The gold tube that the user holds while turning the base of a lipstick. Heights are from its lower edge.

- Spiral: a HIPS tube inside, 17.45 mm across, from 2.7 to 40.9 mm. It must be fast in the sleeve against 0.3 N·m. Its top takes glue; its foot has four notches at 90°, 3.1 mm wide and 2.2 mm high.
- Friction pads, 18.3 mm across when free, rub inside the lower end at 0.3 to 0.9 mm.
- Collar: an 18.3 mm hole round the sleeve, its top at 7.8 mm.
- A fixed guide tube ends at 42.3 mm, with a 16.8 mm lip just below. The rim should hide the lip and let a 13.9 mm cup out.
- The cap leaves 45.8 mm of height and an 18.3 mm bore.
- A knock of 20 N sideways at 40.8 mm.
- Handled daily; 2,000,000 a year.

Between the spiral and the collar there is room for a very thin wall only, so the sleeve is 0.25 mm aluminium, 5052-H32. It is drawn in stages to 18 mm outside and 17.5 mm inside, pierced, polished, anodised and dyed gold.

It is 42.8 mm high. The rim turns in over a 1.1 mm radius to a 15.8 mm mouth, which covers the 16.8 mm lip and clears the cup by 0.95 mm a side.

Four tangs, 3 mm wide and 2.2 mm high, are freed by 0.3 mm slits and stay joined at their lower end. Staked 0.6 mm inward, they key the spiral's foot while glue holds its top.

In plain bending the knock is mild: 20 × 33 = 660 N·mm on a 62 mm³ section is 11 MPa at the collar. The weak spot is local, at the slits, where yield is estimated close to 20 N. That has no margin and needs a test.

The model, in FreeCAD:

```python
"""Sleeve."""

import math

import FreeCAD as App
import Part
from FreeCAD import Vector

CASE_W = 22
SLEEVE_D = 18
SLEEVE_TOP, SLEEVE_EDGE, SLEEVE_MOUTH = 65, 1.1, 15.8
SLEEVE_H, SLEEVE_T = 42.8, 0.25  # it ends inside the collar
TANG_W, TANG_H, TANG_IN, TANG_SLIT = 3, 2.2, 0.6, 0.3  # staked into notches in the spiral's foot
SPIRAL_Z = 24.9
SLEEVE_Z, SLEEVE_BORE = SLEEVE_TOP - SLEEVE_H, SLEEVE_D - 2 * SLEEVE_T
TANG_Z = SPIRAL_Z - SLEEVE_Z

ORIGIN, AXIS = Vector(0, 0, 0), Vector(0, 0, 1)


def cross(width, height):
    """Two bars that cross on the axis and reach beyond the case."""
    bar = Part.makeBox(2 * CASE_W, width, height, Vector(-CASE_W, -width / 2, 0))
    return bar.fuse(bar.rotated(ORIGIN, AXIS, 90)).removeSplitter()


tang_profile = Part.makePolygon([
    Vector(SLEEVE_BORE / 2, 0, TANG_Z),
    Vector(SLEEVE_D / 2, 0, TANG_Z),
    Vector(SLEEVE_D / 2 - TANG_IN, 0, TANG_Z + TANG_H),
    Vector(SLEEVE_BORE / 2 - TANG_IN, 0, TANG_Z + TANG_H),
    Vector(SLEEVE_BORE / 2, 0, TANG_Z),
])
tangs = (
    Part.Face(tang_profile)
    .revolve(ORIGIN, AXIS, 360)
    .rotated(ORIGIN, AXIS, 45)  # the seam lies between two tangs
    .common(cross(TANG_W, SLEEVE_H))
)

# the rolled edge: both sides of the sheet bend about one centre
bend_x, bend_z = SLEEVE_MOUTH / 2, SLEEVE_H - SLEEVE_EDGE
outer_mid = SLEEVE_EDGE * math.sqrt(0.5)
inner_mid = (SLEEVE_EDGE - SLEEVE_T) * math.sqrt(0.5)

foot_in = Vector(SLEEVE_BORE / 2, 0, 0)
foot_out = Vector(SLEEVE_D / 2, 0, 0)
bend_out = Vector(SLEEVE_D / 2, 0, bend_z)
mouth_top = Vector(bend_x, 0, SLEEVE_H)
mouth_bottom = Vector(bend_x, 0, SLEEVE_H - SLEEVE_T)
bend_in = Vector(SLEEVE_BORE / 2, 0, bend_z)

profile = Part.Wire([
    Part.LineSegment(foot_in, foot_out).toShape(),
    Part.LineSegment(foot_out, bend_out).toShape(),
    Part.Arc(bend_out, Vector(bend_x + outer_mid, 0, bend_z + outer_mid), mouth_top).toShape(),
    Part.LineSegment(mouth_top, mouth_bottom).toShape(),
    Part.Arc(mouth_bottom, Vector(bend_x + inner_mid, 0, bend_z + inner_mid), bend_in).toShape(),
    Part.LineSegment(bend_in, foot_in).toShape(),
])

slots = cross(TANG_W + 2 * TANG_SLIT, TANG_H + TANG_SLIT)
slots.translate(Vector(0, 0, TANG_Z))

result = Part.Face(profile).revolve(ORIGIN, AXIS, 360).cut(slots).fuse(tangs)
Part.show(result)
```
